Between the copper and iron of a 460 V inverter-fed motor we need insulation that also guides the winding needle; the same piece serves both ends of a 50.8 mm stack, and the two meet inside. From the stack's end face and the motor's axis: twelve teeth 5.5 mm wide, slots running from 20.7 to 37 mm along the tooth with a 2.2 mm mouth, 80 turns of 0.6 mm wire a tooth that stand up to 5 mm above their support, two terminal pins of 1 mm at 38.5 mm out and 4.5 mm to either side of each tooth, with their feet 2.1 mm up, and a circuit board that rests 11.5 mm up. Everything must stay inside 40.5 mm radius and clear of the 38.6 mm bore, at a winding temperature up to 140 °C; 24,000 a year. Once the stator is wound and in its housing, epoxy resin is cast round the coil ends under vacuum and fills the slots too.

Thin, long walls at 140 °C point to PPS with 40% glass, which flows well and stays stiff when hot. It is injection moulded with 0.5° of draft.

Twelve sleeves, 0.8 mm thick, line the slots to the middle of the stack, where two pieces overlap by about 2 mm to lengthen the path from wire to iron. The sleeves end alternately in the inner and the outer half of their wall, so a second piece, turned over, fits the first and one mould is enough.

Over each tooth a 1.4 mm saddle with rounded edges supports the wire. An 11.5 mm outer wall and a 4 mm inner wall keep the turns in place, and the outer one carries the board. Bosses 5 mm high hold the pins. A 3.2 mm gap in the wall beside each pin lets the coil's end through.

The part in CadQuery (millimetres):

```python
"""Stator insulator."""

import math
import cadquery as cq

TEETH = 12
STACK_L = 50.8
STATOR_BORE = 38.6
TOOTH_W, SHOE, YOKE, SLOT_MOUTH, SLOT_R = 5.5, 20.7, 37, 2.2, 0.75  # SHOE and YOKE: along the tooth, from the axis
SLEEVE_T, SLEEVE_PLAY, SLEEVE_R = 0.8, 0.1, 0.45  # two like insulators line the slots, one from each end
SLEEVE_LAP, LAP_PLAY = 2, 0.1  # their sleeves overlap in the middle of the stack, and the resin seals the lap
SLEEVE_L, CAP_DRAFT = (STACK_L - SLEEVE_LAP) / 2, 0.5
LINING = SLEEVE_PLAY + SLEEVE_T + SLEEVE_L * math.tan(math.radians(CAP_DRAFT))  # from the iron to the coil, where the sleeves lean in furthest
CAP_WALL, CAP_H, CAP_LIP_H = 1.4, 11.5, 4  # the walls that keep the coil ends, outside and at the bore
SADDLE_H, SADDLE_R = 1.4, 1.2
TERMINAL_U, TERMINAL_V, TERMINAL_D, TERMINAL_L = 38.5, 4.5, 1, 12  # each coil starts and ends on a pin; U and V: along and across its tooth
TERMINAL_BOSS, TERMINAL_BOSS_H, WIRE_SLOT = 2.8, 5, 3.2
TERMINAL_GRIP = 0.01  # all that the boss bears; the pin holds by its knurl, and stands on the hole's floor
COIL_FROM = 22.6
RING_T = 1.6
LEAD_OVER = 1


def polar(radius, angle):
    return radius * math.cos(math.radians(angle)), radius * math.sin(math.radians(angle))


def turned(x, y, angle):
    cos, sin = polar(1, angle)
    return x * cos - y * sin, x * sin + y * cos


def lean(height):
    return height * math.tan(math.radians(CAP_DRAFT))


def around(piece, turns):
    """Copies of a piece, turned about the axis."""
    return cq.Workplane("XY").newObject(
        [shape.moved(cq.Location((0, 0, 0), (0, 0, 1), turn)) for turn in turns for shape in piece.vals()]
    )


SLOT_ANGLE = 180 / TEETH


def terminal_places(turn=0):
    """The start and the end of the coil on one tooth."""
    return [turned(TERMINAL_U, side * TERMINAL_V, turn) for side in (-1, 1)]


TOOTH_TURNS = [k * 360 / TEETH for k in range(TEETH)]
TERMINAL_PLACES = [place for turn in TOOTH_TURNS for place in terminal_places(turn)]
TERMINAL_FOOT = CAP_H + RING_T + LEAD_OVER - TERMINAL_L


def sleeve_face(inset, radius, z=0):
    """The slot beside the tooth about +x, so far inside the iron, and on past the slot's middle."""
    flank, reach = TOOTH_W / 2 + inset, SHOE / 2
    face = cq.Sketch().rect(YOKE - SHOE - 2 * inset, reach).vertices("<Y").fillet(radius)
    return cq.Workplane("XY", origin=((SHOE + YOKE) / 2, flank + reach / 2, z)).placeSketch(face)


def sleeve_block(inset, radius):
    """Hangs from the stack's end into the slot, and narrows toward the lap."""
    return sleeve_face(inset, radius).extrude(SLEEVE_L, taper=CAP_DRAFT).mirror("XY", (0, 0, 0))


def wall_ring(inner, height):
    """A wall on the stack's end, with a flat side across each tooth."""

    def prism(apothem):
        corners = [polar(apothem / math.cos(math.radians(SLOT_ANGLE)), turn + SLOT_ANGLE) for turn in TOOTH_TURNS]
        return cq.Workplane("XY").polyline(corners).close().extrude(height, taper=CAP_DRAFT)

    # the inside widens upward
    bore = prism(inner + lean(height)).mirror("XY", (0, 0, 0)).translate((0, 0, height))
    return prism(inner + CAP_WALL).cut(bore)


def gap(width, start, stop, floor, top):
    """Cuts through a wall along +x, and widens upward."""
    foot, mouth = width / 2, width / 2 + lean(top - floor)
    return (
        cq.Workplane("YZ", origin=(start, 0, 0))
        .polyline([(-foot, floor), (foot, floor), (mouth, top), (-mouth, top)])
        .close()
        .extrude(stop - start)
    )


def make_sleeve(lap_inside):
    """Lines the slot about +x. It ends in the inner or the outer half of its wall."""
    middle, tip, slope = LINING - SLEEVE_T / 2, -SLEEVE_L, lean(SLEEVE_L)
    if lap_inside:
        faces = (middle + LAP_PLAY / 2, SLEEVE_R), (LINING, SLEEVE_R - slope)
    else:
        faces = (LINING - SLEEVE_T, SLOT_R - slope), (middle - LAP_PLAY / 2, SLEEVE_R)
    outside, inside = [sleeve_face(*face, tip).extrude(-(SLEEVE_LAP - LAP_PLAY)) for face in faces]
    # one half of the slot, up to its middle plane, and its mirror image
    half_space = cq.Workplane("XY").box(4 * YOKE, YOKE, 2 * STACK_L).translate((0, -YOKE / 2, 0))
    return (
        sleeve_block(SLEEVE_PLAY, SLOT_R)
        .cut(sleeve_block(SLEEVE_PLAY + SLEEVE_T, SLEEVE_R))
        .union(outside.cut(inside))
        .rotate((0, 0, 0), (0, 0, 1), -SLOT_ANGLE)
        .intersect(half_space)
        .mirror("XZ", (0, 0, 0), union=True)
    )


def make_stator_insulator():
    """z = 0 is the stack's end. A sleeve lines each slot to the middle; a saddle between two walls carries the coil over each tooth; a boss holds each terminal pin."""
    inset = SLEEVE_PLAY + SLEEVE_T
    half, lip, wall = TOOTH_W / 2 + inset, SHOE + inset, YOKE - inset
    shoulder = half - lean(SADDLE_H)
    slot_turns = [turn + SLOT_ANGLE for turn in TOOTH_TURNS]

    saddle_face = (
        cq.Sketch()
        .polygon([(-half, 0), (half, 0), (shoulder, SADDLE_H), (-shoulder, SADDLE_H), (-half, 0)])
        .vertices(">Y")
        .fillet(SADDLE_R)
    )
    saddle = (
        cq.Workplane("YZ", origin=(lip - CAP_WALL / 2, 0, 0))
        .placeSketch(saddle_face)
        .extrude(wall - lip + CAP_WALL)
    )
    insulator = wall_ring(wall, CAP_H).union(wall_ring(lip - CAP_WALL, CAP_LIP_H)).union(around(saddle, TOOTH_TURNS))

    root, end = wall + CAP_WALL / 2, TERMINAL_U + TERMINAL_BOSS / 2
    boss_face = cq.Sketch().rect(end - root, TERMINAL_BOSS).vertices(">X").fillet(0.6)
    for _, v in terminal_places():
        boss = (
            cq.Workplane("XY", origin=((root + end) / 2, v, 0))
            .placeSketch(boss_face)
            .extrude(TERMINAL_BOSS_H, taper=CAP_DRAFT)
        )
        insulator = insulator.union(around(boss, TOOTH_TURNS))

    # inner and outer laps take turns, so that the same piece, turned over, mates with this one
    for k, lap_inside in enumerate((True, False)):
        insulator = insulator.union(around(make_sleeve(lap_inside), slot_turns[k::2]))

    mouth = gap(SLOT_MOUTH, STATOR_BORE / 2, COIL_FROM + 1, -SLEEVE_L - SLEEVE_LAP, CAP_LIP_H)
    insulator = insulator.cut(around(mouth, slot_turns))
    for _, v in terminal_places():
        wire_slot = gap(WIRE_SLOT, wall - 1, TERMINAL_U, TERMINAL_BOSS_H, CAP_H).translate((0, v, 0))
        insulator = insulator.cut(around(wire_slot, TOOTH_TURNS))

    pins = (
        cq.Workplane("XY", origin=(0, 0, TERMINAL_FOOT))
        .pushPoints(TERMINAL_PLACES)
        .circle((TERMINAL_D - TERMINAL_GRIP) / 2)
        .extrude(CAP_H)
    )
    return insulator.cut(pins)


result = make_stator_insulator()
```
